A robot's computer board must run at full load in a 35 °C room with its processor below 85 °C. Zero is on the board's top face, at the processor's centre.

- Processor 17 × 17, 3 high, giving off about 10 W. A soft pad, 17 × 17 × 1 and 6 W/mK, goes on it and works best squeezed to 0.8.
- Four M2.5 studs stand 4.4 above the board at (±29, ±24.5), on bare pads.
- A pin header, 50.8 × 5.1, centred at (0, -24.5), with pins 9 high, stays open for pupils.
- Other components are up to 4.6 high, none of them within 7 of the two long edges or within 2 of the processor.
- The board ends at x = 32.5 and y = ±28; a network socket begins at x = -33.5.
- Frameless fan, 36 across and 9 high, with three M2 screws on a 28 circle through ears 1 thick.
- At most 17 high in all.
- 1,000 a year.

With 17 mm of height, a 9 mm fan can't stand on top of useful fins, so I sink it into them. The body is a 6063 extrusion, 65 × 56 × 16, with fourteen fins of 1.2 mm at 3 mm pitch. A 37.6 mm pocket is milled down to the base.

The base is 2.5 mm thick and lies 5 mm above the board, 0.4 over the tallest component. A 20 mm square pedestal reaches down to 3.8 mm and squeezes the pad to 0.8. The pad then costs 0.0008 / (6 × 0.000289) = 0.46 K/W, or 5 K at 10 W. About 92 cm² of fin remains. At an assumed 40 W/m²K that adds 27 K, so the processor should reach about 70 °C, still to be tested.

Four 5 mm feet with M2.5 threads stand on the pads and set the height, so the studs can be tightened without crushing the processor. A notch 51.8 mm wide frees the header.

CAD program (CadQuery, mm):

```python
"""Heat sink."""

import cadquery as cq

UP = (True, True, False)
PCB_W = 56
PCB_HOLE_X = 58
PCB_HOLE_Y = 49
CHIP_H = 3
THERMAL_PAD_T = 1
SINK_L, SINK_H, SINK_UNDER, SINK_BASE, SINK_RAIL, FINS, FIN_T, FIN_PITCH = 65, 16, 5, 2.5, 6.1, 14, 1.2, 3
SINK_NOTCH = 51.8
SINK_NOTCH_R = 3
SINK_THREAD = 6
SINK_DRILL = 8
FAN_POCKET = 37.6
PEDESTAL_S, PEDESTAL_Z, SINK_FOOT_D, SINK_FOOT_H = 20, CHIP_H + 0.8 * THERMAL_PAD_T, 5, 1.5  # the feet stand on the board's mounting pads
FAN_SCREW_RING = 14
FIN_EDGE = ((FINS - 1) * FIN_PITCH + FIN_T) / 2
SINK_FLOOR = SINK_UNDER + SINK_BASE


def mounting_cylinders(diameter, height):
    """A cylinder up from the board at each of its mounting holes."""
    return (
        cq.Workplane("XY")
        .rarray(PCB_HOLE_X, PCB_HOLE_Y, 2, 2)
        .circle(diameter / 2)
        .extrude(height)
    )


# a base with fins above and the pedestal below, between two rails
base = (
    cq.Workplane("XY", origin=(0, 0, SINK_UNDER))
    .box(SINK_L, PCB_W, SINK_BASE, centered=UP)
    .rarray(1, FIN_PITCH, 1, FINS)
    .box(SINK_L, FIN_T, SINK_H - SINK_UNDER, centered=UP)
)
pedestal = cq.Workplane("XY", origin=(0, 0, PEDESTAL_Z)).box(
    PEDESTAL_S, PEDESTAL_S, SINK_UNDER - PEDESTAL_Z, centered=UP
)
rails = (
    cq.Workplane("XY", origin=(0, 0, SINK_FOOT_H))
    .rarray(1, PCB_W - SINK_RAIL, 1, 2)
    .box(SINK_L, SINK_RAIL, SINK_H - SINK_FOOT_H, centered=UP)
)
header_notch = (
    cq.Workplane("XY")
    .box(SINK_NOTCH, PCB_W, SINK_H, centered=UP)
    .edges("|Z")
    .fillet(SINK_NOTCH_R)
    .translate((0, -FIN_EDGE - PCB_W / 2, 0))
)

floor = cq.Workplane("XY", origin=(0, 0, SINK_FLOOR))
fan_pocket = floor.circle(FAN_POCKET / 2).extrude(SINK_H)
fan_screws = floor.polarArray(FAN_SCREW_RING, 0, 360, 3).circle(1).extrude(-SINK_BASE)  # M2

result = (
    base.union(pedestal)
    .union(rails)
    .cut(header_notch)
    .union(mounting_cylinders(SINK_FOOT_D, SINK_FOOT_H))
    .cut(fan_pocket)
    .cut(fan_screws)
    .cut(mounting_cylinders(2.5, SINK_THREAD))  # M2.5
    .cut(mounting_cylinders(2.05, SINK_DRILL))
)
```
